- Guides one side of a round, ground steel rack, 19.94 mm in diameter, that slides at 20 mm/s.
- Datum: the flat on the aluminium housing where the bushing seats. The flat is 31 mm across and the bore behind it is 25 mm.
- Inward, a drive pinion's teeth begin 27.5 mm from the datum.
- Outward, the end of the rack comes to within 11 mm of the datum at the end of its stroke. It must still fill the bushing there.
- Worst radial load 660 N, mostly from a side load at the rack's far tip.
- Running play after fitting: 0.02 to 0.08 mm.
- Nobody will oil it in service; dry indoor air.
- Two per head, 12,000 a year.

Slow sliding with no oiling suits sintered bronze filled with oil. Pressing and sizing also give the finished bore without machining, and 12,000 a year pays for the tools.

The shank is 19 mm long and stops 8.5 mm short of the pinion. With a 3 mm flange the bore is 22 mm long, or 21 mm between its chamfers. The mean pressure is 660 / (20 × 21) = 1.6 MPa. A tip load concentrates at the edge, so the length is useful.

The shank is 25.05 mm for a 25 mm seat. That grip closes the 20 mm bore by about 0.02 mm and leaves 0.04 mm of play. The 30 mm flange sets the depth when the bushing is pressed in, and its outer face is well inside the rack's 11 mm limit. All chamfers are 0.5 mm, and each has a 0.2 mm flat at its foot. Without it they would give the punches thin edges that chip. The flat at the shank's end leaves a square corner 25.05 mm across, which the housing's 0.6 mm lead-in guides into the outer wall. The seat goes on in a rib further in, whose edge is sharp, and there the corner could shave off aluminium that falls among the gears. That edge of the housing needs a 0.3 mm chamfer, milled after the seat is bored.

CAD program (CadQuery, mm):

```python
"""Rack bushing."""

import cadquery as cq

RACK_D = 20
BUSHING_SEAT = 25
BUSHING_GRIP = 0.05
BUSHING_SHANK = 19
BUSHING_FLANGE_D, BUSHING_FLANGE = 30, 3
PUNCH_LAND = 0.2  # the flat at the foot of a pressed chamfer


def turned(profile):
    """A solid of revolution from (diameter, z) corners, about the Z axis."""
    return (
        cq.Workplane("XZ")
        .polyline([(d / 2, z) for d, z in profile])
        .close()
        .revolve(360, (0, 0), (0, 1))
    )


def flanged_bush(bore, d, shank, flange_d, flange, c):
    """The flange's seating face is at z = 0 and the shank points down."""
    return turned([(bore + 2 * (PUNCH_LAND + c), flange), (bore + 2 * PUNCH_LAND, flange - c), (bore, flange - c),
                   (bore, c - shank), (bore + 2 * PUNCH_LAND, c - shank), (bore + 2 * (PUNCH_LAND + c), -shank),
                   (d - 2 * (PUNCH_LAND + c), -shank), (d - 2 * PUNCH_LAND, c - shank), (d, c - shank),
                   (d, 0), (flange_d, 0), (flange_d, flange - c), (flange_d - 2 * PUNCH_LAND, flange - c), (flange_d - 2 * (PUNCH_LAND + c), flange)])


RACK_BUSHING = dict(bore=RACK_D, d=BUSHING_SEAT + BUSHING_GRIP, shank=BUSHING_SHANK, flange_d=BUSHING_FLANGE_D, flange=BUSHING_FLANGE, c=0.5)

result = flanged_bush(**RACK_BUSHING)
```
